- Removable rear closure of a servo motor, opened by fitters to reach the encoder. It keeps out coolant jets and chips (IP65).
- Datum: the housing's rear face z = 0, rearward positive, on the shaft axis; angles from horizontal.
- Housing rim: 175 across, with four 30 mm bosses on a 172 circle at 58° and every 90°. Inside, the bosses' faces stand at radius 74.5.
- Fixing points: M5 threads, 12 deep, on a 180 circle at 30° and every 90°, in 16 mm lugs whose faces are flush with the rim.
- A flat rubber gasket, 2 mm thick when free, lies on the rim and must be squeezed to 1.5.
- The encoder inside is 70 across and reaches z = 10.
- The cover must be earthed through its screws, although it is painted.
- Room: up to z = 70.
- 3,000 a year.

This is a thin shell with a sealing rim, so it is die cast in A380 and used as cast.

The rim is 4.5 mm thick and follows the housing's outline. Four lugs carry the M5 screws outside the gasket. Stops 1.5 mm high under these lugs meet the housing metal to metal, so gasket squeeze does not depend on the fitter's torque. A 3 mm lip, about 148 across, centres the cover between the housing's bosses with roughly 0.4 mm of play.

The dome has walls of about 3 mm and stands 33 high. It leaves more than 20 mm free behind the encoder. Its sloping side lets it leave the die.

The screw holes taper from 6.1 to 5.5 mm and need no drilling. Toothed washers bite through the paint for earth. The weak spot is the 127 mm between screws, where the rim bows and the gasket is squeezed less.

The model, in CadQuery:

```python
"""Rear cover. Here z = 0 is the underside of its rim, 1.5 mm behind the housing's rear face."""

from math import acos, cos, degrees, radians, sin
import cadquery as cq

TIE_PCD = 172
TIE_ANGLE = 58
REAR_VALLEY_R = 10
REAR_D = 175
REAR_BOSS_D = 30
LUG_PCD = 180
LUG_ANGLE = 30
LUG_D = 16
DIE_DRAFT = 2
COVER_GAP = 1.5
COVER_T = 4.5
DOME_D, DOME_TOP_D, DOME_H, DOME_WALL, DOME_R, COVER_LIP = 148, 116, 33, 3, 8, 3
CLEARANCE = {3: 3.4, 4: 4.5, 5: 5.5}


def polar(r, angle):
    return r * cos(radians(angle)), r * sin(radians(angle))


def circle_of(pcd, count, start=0):
    return [polar(pcd / 2, start + 360 * k / count) for k in range(count)]


def valley_ends(distance, radius, valley):
    """The angles at which a valley meets the rim, seen from the axis, and a lobe, seen from the lobe's centre."""
    a, b = REAR_D / 2 + valley, radius + valley
    on_rim = acos((a**2 + distance**2 - b**2) / (2 * a * distance))
    on_lobe = acos((b**2 + distance**2 - a**2) / (2 * b * distance))
    return degrees(on_rim), 180 - degrees(on_lobe)


LUGS = circle_of(LUG_PCD, 4, LUG_ANGLE)


def rear_outline():
    """The round rim with its four lugs and four bosses, all joined by rounded valleys."""
    rim = REAR_D / 2
    lug = (LUG_ANGLE, LUG_PCD / 2, LUG_D / 2, 2)
    boss = (TIE_ANGLE, TIE_PCD / 2, REAR_BOSS_D / 2, REAR_VALLEY_R)
    last = TIE_ANGLE - 90 + valley_ends(*boss[1:])[0]
    wire = cq.Workplane("XY").moveTo(*polar(rim, last))
    for quarter in range(4):
        for start, distance, radius, valley in (lug, boss):
            angle = start + 90 * quarter
            on_rim, on_lobe = valley_ends(distance, radius, valley)
            x, y = polar(distance, angle)
            (x1, y1), (x2, y2) = polar(radius, angle - on_lobe), polar(radius, angle + on_lobe)
            wire = (
                wire.threePointArc(polar(rim, (last + angle - on_rim) / 2), polar(rim, angle - on_rim))
                .tangentArcPoint((x + x1, y + y1), relative=False)
                .threePointArc(polar(distance + radius, angle), (x + x2, y + y2))
                .tangentArcPoint(polar(rim, angle + on_rim), relative=False)
            )
            last = angle + on_rim
    return wire.close()


def turned(points):
    """A round piece from its half section."""
    return cq.Workplane("XZ").polyline(points).close().revolve(360, (0, 0, 0), (0, 1, 0))


r, top = DOME_D / 2, DOME_TOP_D / 2
plate = rear_outline().extrude(COVER_T, taper=DIE_DRAFT + 1).faces(">Z").edges().fillet(1)
dome = (
    turned([(0, 0), (r, 0), (r, COVER_T - 1), (top, DOME_H), (0, DOME_H)])
    .faces(">Z").edges().fillet(DOME_R)
)
room = (
    turned([
        (0, -COVER_LIP),
        (r - DOME_WALL + 0.4, -COVER_LIP),
        (r - DOME_WALL, COVER_T - 2),
        (top - DOME_WALL + 1, DOME_H - DOME_WALL),
        (0, DOME_H - DOME_WALL),
    ])
    .faces(">Z").edges().fillet(DOME_R - DOME_WALL)
)
stops = (
    cq.Workplane("XY").pushPoints(LUGS).circle(LUG_D / 2 - 0.5).extrude(-COVER_GAP)
    .cut(cq.Workplane("XY").circle(REAR_D / 2 + 0.4).extrude(-COVER_GAP))
)
# pilots between the four bosses
pilot = turned([
    (0, 0),
    (r + 0.2, 0),
    (r - 0.05, -COVER_LIP + 0.5),
    (r - 0.6, -COVER_LIP),
    (0, -COVER_LIP),
])
hole = cq.Solid.makeCone(CLEARANCE[5] / 2 + 0.3, CLEARANCE[5] / 2, COVER_GAP + COVER_T)
holes = (
    cq.Workplane("XY", origin=(0, 0, -COVER_GAP))
    .pushPoints(LUGS)
    .eachpoint(lambda loc: hole.moved(loc))
)

result = (
    plate.union(stops)
    .union(dome)
    .union(pilot)
    # the edge where the dome rises from the flat face
    .edges()
    .filter(lambda e: abs(e.Center().z - COVER_T) < 0.001 and e.startPoint().Length < r)
    .fillet(2)
    .cut(room)
    .cut(holes)
)
```
